- Six of these set a robot's base shell on its chassis, and also locate a hoop and a light ring. 360 a year.
- Datum: base axis for radii, ground for heights.
- Chassis plate: top at 203, edge at radius 196, M4 thread at radius 179.
- Shell, 3.2 thick, overhead: its outside passes radius 236 at height 222, 233 at 231, 226 at 237, 210 at 246 and 193 at 254.
- Hoop: outer face at radius 188, standing on the plate, with a gap 24.8 wide and 5.3 high for each lug.
- Lamp strip on the hoop: 2 thick, from 231.5 to 239.5.
- Light ring: radius 188.7 to 192.7, underside at 240.
- Load: a child's foot, 200 N straight down on the shell above one lug, at about radius 210.
- Hidden, dry, indoors.

The lug must fit a doubly curved shell on one side and flat or round metal on the other. Printed PA12 takes both shapes without tooling.

Its top follows the inside of the shell with 0.15 mm left for glue. The body is 24 mm wide. Its foot is 5 mm thick and passes through the gap under the hoop, with a 4.5 mm hole at radius 179 mm. The load puts 200 x 14 / 17 = 165 N on the screw, and 165 x 9 / 100 = 15 MPa into the foot. Above the foot the inner face is cut to radius 188.15 mm, again a glue line from the hoop.

From 230.5 mm up, the face steps back to radius 190.6 mm, so the lamp strip passes with 0.6 mm to spare. What remains at 240 mm is a ledge that holds the outer 2.1 mm of the light ring and leaves the rest of its lower edge open to the lamp. The underside slopes outward at 45° from the foot to radius 222 mm, and from there an upright face meets the shell.

CAD program (build123d, mm):

```python
"""Shell lug. Bonded under the shell's top; it stands on the upper plate and holds the deck's hoop and the light ring"""

from functools import cache
from math import hypot
from build123d import *

BOND = 0.15  # glue line
CLEAR = {2.5: 2.9, 3: 3.4, 4: 4.5, 5: 5.5, 6: 6.6}
BASE_ROWS = [(38, 240, 40), (185, 237, 40), (203, 236.5, 37), (222, 236, 22), (231, 233, 12), (237, 226, 6), (246, 210, 1), (254, 193, 0), (258, 182, 0)]
TAIL_ANGLES = (6, 40)  # full and faded, from the rear
BASE_WALL = 3.2
LUG_SCREW_R = 179
LUG_W = 24
LUG_FOOT = 5
RING_R = 192.7
RING_Z = 240
HOOP_R = 188
LED_T, RING_LAMP_H, RING_LAMP_GAP = 2, 8, 0.5
UPPER_TOP, UPPER_R = 203, 196
TOP = (Align.CENTER, Align.CENTER, Align.MAX)


def even(rows, count):
    """Rows at even steps, on curves that pass through the given ones and never overshoot them."""
    steps = [hypot(b[0] - a[0], max(abs(v - u) for u, v in zip(a[1:4], b[1:4]))) for a, b in zip(rows, rows[1:])]
    rates = [[(v - u) / h for u, v in zip(a, b)] for a, b, h in zip(rows, rows[1:], steps)]
    slopes = [rates[0], *([2 * p * q / (p + q) if p * q > 0 else 0 for p, q in zip(a, b)] for a, b in zip(rates, rates[1:])), rates[-1]]
    out = []
    for i in range(count):
        s, k = i * sum(steps) / (count - 1), 0
        while k < len(steps) - 1 and s > steps[k]:
            s, k = s - steps[k], k + 1
        t, h = s / steps[k], steps[k]
        out.append([(1 + 2 * t) * (1 - t) ** 2 * a + t * (1 - t) ** 2 * h * p + t * t * (3 - 2 * t) * b + t * t * (t - 1) * h * q for a, b, p, q in zip(rows[k], rows[k + 1], slopes[k], slopes[k + 1])])
    return out


def tail_share(angle):
    """How much of the tail the base has at that angle: 1 at the rear, 0 on its round part."""
    t = min(max((TAIL_ANGLES[1] - abs(angle - 90)) / (TAIL_ANGLES[1] - TAIL_ANGLES[0]), 0), 1)
    return t * t * (3 - 2 * t)


def drum(z, radius, tail):
    """Points round a level section of the base."""
    return [Vector(radius + tail * tail_share(a % 360), 0, z).rotate(Axis.Z, a) for a in range(12, 372, 6)]


def rings(section, rows, wall, count):
    """The sections of a skin, each point moved inward by wall along the skin's normal."""
    grid, out = [section(*row) for row in even(rows, count)], []
    for i, ring in enumerate(grid):
        below, above = grid[max(i - 1, 0)], grid[min(i + 1, count - 1)]
        points = [p - (ring[(k + 1) % len(ring)] - ring[k - 1]).cross(above[k] - below[k]).normalized() * wall for k, p in enumerate(ring)]
        level = sum(p.Z for p in points) / len(points)
        out.append([Vector(p.X, p.Y, level) for p in points] if i in (0, count - 1) else points)
    return out


def skin(section, rows, wall=0.0, count=24):
    return Solid.make_loft([Wire([Edge.make_spline(ring, periodic=True, parameters=list(range(len(ring) + 1)))]) for ring in rings(section, rows, wall, count)])


@cache
def base_skin(wall=0.0):
    return skin(drum, BASE_ROWS, wall, 36)


def bore(places, diameter, depth):
    """Flat-bottomed holes, down from each place."""
    with Locations(*places):
        Cylinder(diameter / 2, depth, align=TOP, mode=Mode.SUBTRACT)


RING_LAMP_Z = RING_Z - RING_LAMP_GAP - RING_LAMP_H

foot, face, ledge = UPPER_TOP + LUG_FOOT, HOOP_R + BOND, HOOP_R + LED_T + 0.6
with BuildPart() as lug:
    with BuildSketch(Plane.XZ):
        Polygon((LUG_SCREW_R - 8, UPPER_TOP), (UPPER_R, UPPER_TOP), (222, 229), (222, 255), (RING_R + 2, 255), (RING_R + 2, RING_Z), (LUG_SCREW_R - 8, RING_Z), align=None)
    extrude(amount=LUG_W / 2, both=True)
    bore([Pos(0, 0, RING_Z) * Rot(0, 0, 180)], 2 * face, RING_Z - foot)
    bore([Pos(0, 0, RING_Z) * Rot(0, 0, 180)], 2 * ledge, RING_Z - RING_LAMP_Z + 1)  # the ring's lamp passes
    add(Rot(0, 0, 90) * base_skin(BASE_WALL + BOND), mode=Mode.INTERSECT)
    bore([Pos(LUG_SCREW_R, 0, foot)], CLEAR[4], LUG_FOOT)

result = lug.part
```
